Each arm of a folding cargo drone starts with a tube between the hub and the fold. Distances run outward from the tube's inner end.

- The hub's root holds it in a 40.2 mm bore over the first 86 mm. Two 6 mm dowels enter at 20 mm, one from above and one from below.
- The fold's fitting holds it in another 40.2 mm bore, from 258 mm to a shoulder at 334 mm. It is riveted from both sides at 272 mm with 4 mm rivets.
- Both joints are also bonded.
- The rotor pulls up with 265 N at 849 mm.
- A power pair and a signal lead lie inside with slack, and take up 28 mm.
- Weight counts, and composites can't be made here.
- 900 a year.

The sockets set the outside at 40 mm and the length at 334 mm, so what is left to choose is material and wall. I take drawn 6061-T6 tube, sawn to length and anodised black.

The worst section is the mouth of the root, 763 mm from the rotor: 265 N makes 202 N m there. A 1.5 mm wall has a section modulus of 1,683 mm3 and sees 120 MPa, less than half of yield. A 1 mm wall would see 174 MPa, which is thin for a part that is loaded on every flight. The tube weighs about 165 g, and its 37 mm bore leaves the leads room.

The dowel hole is 6.1 mm and goes through top and bottom; it lies deep in the root, away from the worst bending. The rivet holes, 4.1 mm, go through the sides, where vertical bending hardly stresses the wall. One jig drills both, which keeps them square to each other.

CAD program (build123d, mm):

```python
"""Inner tube."""

from build123d import *

TUBE_D, TUBE_WALL = 40, 1.5
CLEAR = {2.5: 2.9, 3: 3.4, 4: 4.5, 5: 5.5, 6: 6.6, 8: 8.2}
RIVET_HOLE = 4.1
ROOT_AT = 112
ROOT_STOP = 4
ROOT_PIN_X = 24
FOLD_AT = 467
PIN_EYE = 6.1
FOLD_WEB = 17
FOLD_RIVETS = (-79, 54)
INNER_AT = ROOT_AT + ROOT_STOP
INNER_L = FOLD_AT - FOLD_WEB - INNER_AT
HIGH = (Align.CENTER, Align.CENTER, Align.MAX)


def bore(d, depth):
    Cylinder(d / 2, depth, align=HIGH, mode=Mode.SUBTRACT)


def across(d, length):
    """A hole along y through the current locations."""
    Cylinder(d / 2, length, rotation=(90, 0, 0), mode=Mode.SUBTRACT)


def tube(d, wall, length, holes=(), hole_d=CLEAR[4], upright=False):
    """Along x from 0, with holes across it."""
    with BuildPart() as part:
        with BuildSketch(Plane.YZ):
            Circle(d / 2)
            Circle(d / 2 - wall, mode=Mode.SUBTRACT)
        extrude(amount=length)
        for x in holes:
            with Locations(Pos(x, 0, 0) * Rot(90 * upright, 0, 0)):
                across(hole_d, 2 * d)
    return part.part


INNER_HOLES, INNER_PIN = [FOLD_AT + FOLD_RIVETS[0] - INNER_AT], ROOT_PIN_X - ROOT_STOP

with BuildPart() as part:
    add(tube(TUBE_D, TUBE_WALL, INNER_L, INNER_HOLES, RIVET_HOLE))
    with Locations((INNER_PIN, 0, TUBE_D)):
        bore(PIN_EYE, 2 * TUBE_D)

result = part.part
```
